This disposable tip carries 0.1 to 10 µL of liquid on the end of a hand pipette. Depths run from its top face.

- Pipette cone: 3.1 mm across its end, widening 0.07 mm per mm. Standard seat: 3.4 mm at the top face, narrowing alike for 8 mm; press 0.04 mm on diameter.
- Push-on at most 20 N; ejection, by a sleeve on the top face, at most 15 N.
- Hangs freely in a 4.0 mm tray hole, overlapping its edge by 0.5 mm a side. Head at most 6.0 mm across.
- Shows 2 and 10 µL by eye, within 5%; full sample at least 8 mm from the cone.
- Length at most 35 mm; last 17 mm within 2.8 mm across; point within 0.8 mm.
- Point takes 0.3 N sideways.
- Sheds water; survives ethanol, dilute bleach and 121 °C steam.
- 20 million a year, at €8 per thousand.

Grip and release decide the head. A thin sleeve stretches over the cone, while twelve ribs reach out to 6.0 mm to meet the ejector and rest on the tray. Only two rings touch the cone: one at 2.4 mm seals with 0.043 mm of press, and a shallower one at 3.6 mm stops rocking. The wall between them is relieved, which keeps the force down.

Low-binding medical polypropylene stretches, sheds water and stands the steam. At this volume it is injection moulded in one straight pull, so ribs, barrel and stem all narrow toward the point.

The barrel is 3.9 mm across, to hang freely. The bore tapers to 0.3 mm and holds 1.99 µL below 24.8 mm and 9.97 µL below 16 mm. At those depths the outside steps in by 0.05 mm a side, which marks the levels without print and still leaves the mould. The cone ends at 4.9 mm, 11.1 mm above the full sample.

The model, in build123d:

```python
"""Tip, built point up: the top face lies at z = 0, and z is the depth from it."""

from build123d import *

LENGTH = 31.4
COLLAR_L = 4
COLLAR_D, SHOULDER_D = 6, 5.8
LIP_D, LIP_L, BELL_L = 4.9, 0.2, 1.1  # between the ribs, the outside follows the mouth's flare
SLEEVE_D, SLEEVE_END_D = 4.1, 4  # below that, a thin wall stretches over the cone
RIBS = 12
RIB_W, RIB_END_W = 0.7, 0.55
RIB_ROOT_R = 0.15
EDGE_R = 0.1
TRAY_HOLE_D, TRAY_PLAY = 4, 0.1
BARREL_D = TRAY_HOLE_D - TRAY_PLAY
BARREL_END_D, BARREL_END_Z = 3.7, 9.2
NECK_D, NECK_Z = 3.3, 9.7
STEM_D, STEM_Z = 2.5, 12.4
POINT_D = 0.7
BLEND_R = 1
MARK_10_D, MARK_10_Z = 2.2, 16
MARK_2_D, MARK_2_Z = 1.4, 24.8
MARK_STEP = 0.05
SEAT_D, SEAT_TAPER, SOCKET_L = 3.4, 0.07, 8  # the standard's sizes
MOUTH_D, FLARE_L = 4.4, 1
SEAL_Z, STEADY_Z = 2.4, 3.6  # the sealing ring grips the cone; the lower ring keeps it from rocking
SEAL_H, STEADY_H, RING_W = 0.04, 0.025, 0.5  # sections of the rings
NECK_BORE_D, STEM_BORE_D = 2.6, 1.5
BORE_10_D, BORE_2_D = 1.25, 0.89  # sized to hold 10 uL and 2 uL up to the graduations
ORIFICE_D = 0.3


def socket(z, ring_h=0):
    """A point (r, z) of the socket. Its wall is relieved, so that the sealing ring's crest lies on the standard's taper."""
    return (SEAT_D - SEAT_TAPER * z) / 2 + SEAL_H - ring_h, z


with BuildPart() as tip:
    # Fluted collar: round-crested ribs on a bell-mouthed sleeve, all drafted toward the shoulder
    for z, sleeve_d in ((0, LIP_D), (LIP_L, LIP_D), (BELL_L, SLEEVE_D), (COLLAR_L, SLEEVE_END_D)):
        over_ribs = COLLAR_D + (SHOULDER_D - COLLAR_D) * z / COLLAR_L
        rib_w = RIB_W + (RIB_END_W - RIB_W) * z / COLLAR_L
        with BuildSketch(Plane.XY.offset(z)) as section:
            with PolarLocations(sleeve_d / 2, RIBS):
                SlotOverall(over_ribs - sleeve_d, rib_w)
            Circle(sleeve_d / 2)
            roots = section.vertices().sort_by_distance((0, 0, 0))[: 2 * RIBS]
            fillet(roots, RIB_ROOT_R)
    loft(ruled=True)
    rim, *_, shoulder = tip.faces().sort_by(Axis.Z)
    fillet(rim.edges() + shoulder.edges(), EDGE_R)

    # Barrel, transition and graduated stem
    with BuildSketch(Plane.XZ) as outline:
        Polygon(
            (0, COLLAR_L - EDGE_R),
            (BARREL_D / 2, COLLAR_L - EDGE_R),
            (BARREL_END_D / 2, BARREL_END_Z),
            (NECK_D / 2, NECK_Z),
            (STEM_D / 2, STEM_Z),
            (MARK_10_D / 2, MARK_10_Z),
            (MARK_10_D / 2 - MARK_STEP, MARK_10_Z),
            (MARK_2_D / 2, MARK_2_Z),
            (MARK_2_D / 2 - MARK_STEP, MARK_2_Z),
            (POINT_D / 2, LENGTH),
            (0, LENGTH),
            align=None,
        )
        fillet(outline.vertices().filter_by_position(Axis.Y, BARREL_END_Z, STEM_Z), BLEND_R)
    revolve(axis=Axis.Z)

    # Bore: flared mouth, socket with its two rings, stem and orifice
    with BuildSketch(Plane.XZ):
        with BuildLine():
            last = socket(FLARE_L)
            TangentArc(last, (MOUTH_D / 2, 0), tangent=(SEAT_TAPER / 2, -1))
            for z, h in ((SEAL_Z, SEAL_H), (STEADY_Z, STEADY_H)):
                top, foot = socket(z - RING_W / 2), socket(z + RING_W / 2)
                Line(last, top)
                ThreePointArc(top, socket(z, h), foot)
                last = foot
            Polyline(
                last,
                socket(SOCKET_L),
                (NECK_BORE_D / 2, NECK_Z),
                (STEM_BORE_D / 2, STEM_Z),
                (BORE_10_D / 2, MARK_10_Z),
                (BORE_2_D / 2, MARK_2_Z),
                (ORIFICE_D / 2, LENGTH),
                (0, LENGTH),
                (0, 0),
                (MOUTH_D / 2, 0),
            )
        make_face()
    revolve(axis=Axis.Z, mode=Mode.SUBTRACT)

result = tip.part
```
